- Toothed bar that a pinion drives to raise a small robot's fork.
- Datum: its lower end, on its centreline; x toward the pinion, z up.
- Pinion: nylon, module 1, 20 degrees, nine shifted teeth, 16 mm long; axis at x = 12, and 5 mm from the rack's pitch line. It meets the rack from z = 20 to z = 80.
- A fixed round spacer backs the rack opposite the pinion; its edge is at x = -8.
- Carried by a steel angle, 9 mm wide, on its front, with M4 screws at z = 4 and 12. It must not turn on them.
- Tooth force up to 50 N.
- No grease; children's hands.
- The kit has 4.2 mm holes every 8 mm.
- 2,000 pieces yearly.

Running dry against nylon asks for a slippery, stiff plastic, and 2,000 a year with 27 tooth gaps pays for a mould. Acetal is the choice.

The rack is 88 mm long and 6 mm thick. Its gaps run from 3.7 to 85.4 mm, which covers the 20 to 80 mm the pinion uses, with whole teeth to spare. The tips stand at x = 8 and the pitch line 1 mm inside them, 5 mm from the pinion's axis. The plain edge lies at x = -7.9, so the spacer has 0.1 mm of play and keeps the teeth from climbing out: at 50 N they push apart with 50 x tan 20° = 18 N.

A solid bar would sink and bow, so it is cored from behind to a 2.4 mm skin, 1.4 mm where the angle's recess lies in front, with walls near 2 mm along both edges. It stays solid round the two screws, where they clamp.

A recess 9.15 mm wide, 24 long and 1 deep takes the angle and stops the rack from turning. Eleven 4.2 mm holes follow the grid.

The model, in CadQuery:

```python
"""Rack.

Here y runs up the rack (the brief's z), and z from its back to its front.
PINION_Z, RACK_Z and RACK_SCREW_Z are heights above the floor, with the fork 4 mm above its lowest place.
"""

import math
import cadquery as cq

GRID = 8
KIT_HOLE = 4.2  # clears M4
DRAFT = 1
WALL = 2
PINION_Z = 91
MODULE = 1
PRESSURE = 20
RACK_Z = 15
RACK_L = 88
RACK_W = 16
RACK_T = 6
RACK_POCKET_W, RACK_END_WALL, RACK_BOSS, RACK_SKIN = 10, 1.2, 6.4, 2.4  # cored from behind
RACK_SEAT_DEEP, RACK_SEAT_L, RACK_SEAT_PLAY = 1, 24, 0.15  # a recess holds it square to its angle
RACK_PLAY = 0.1
RACK_ANGLE_W = 9
ANGLE_CORNER = 2


def columns(count, pitch=2 * GRID):
    return [(k - (count - 1) / 2) * pitch for k in range(count)]


RACK_SCREW_Z = (RACK_Z + GRID / 2, RACK_Z + 1.5 * GRID)

pitch, tip = math.pi * MODULE, RACK_W / 2
root, flank = tip - 2.25 * MODULE, math.tan(math.radians(PRESSURE))
gaps = [PINION_Z - RACK_Z + k * pitch for k in range(-23, 4)]

outline = [(RACK_PLAY - tip, 0), (tip, 0)]
for y in gaps:
    outline += [
        (tip, y - MODULE * flank - pitch / 4),
        (root, y + 1.25 * MODULE * flank - pitch / 4),
        (root, y + pitch / 4 - 1.25 * MODULE * flank),
        (tip, y + MODULE * flank + pitch / 4),
    ]
outline += [(tip, RACK_L), (RACK_PLAY - tip, RACK_L)]

rack = (
    cq.Workplane("XY")
    .polyline(outline)
    .close()
    .pushPoints([(0, RACK_L / 2 + y) for y in columns(RACK_L // GRID, GRID)])
    .circle(KIT_HOLE / 2)
    .extrude(RACK_T)
    .edges("|Z and <X")
    .fillet(ANGLE_CORNER)
)

left, right = WALL - tip, WALL - tip + RACK_POCKET_W
bottom, top = RACK_END_WALL, RACK_L - RACK_END_WALL
boss = RACK_BOSS / 2
low, high = [z - RACK_Z for z in RACK_SCREW_Z]
pocket = (
    cq.Sketch()
    .polygon([
        (left, bottom),
        (-boss, bottom),  # solid where the screws clamp it
        (-boss, low + boss),
        (right, low + boss),
        (right, high - boss),
        (-boss, high - boss),
        (-boss, high + boss),
        (right, high + boss),
        (right, top),
        (left, top),
        (left, bottom),
    ])
    .vertices()
    .fillet(0.5)
)
rack = rack.cut(cq.Workplane("XY").placeSketch(pocket).extrude(RACK_T - RACK_SKIN, taper=DRAFT))

seat = (
    cq.Workplane("XY", origin=(0, 0, RACK_T - RACK_SEAT_DEEP))
    .box(RACK_ANGLE_W + RACK_SEAT_PLAY, RACK_SEAT_L, RACK_SEAT_DEEP, centered=(True, False, False))
)
rack = rack.cut(seat)

result = rack
```
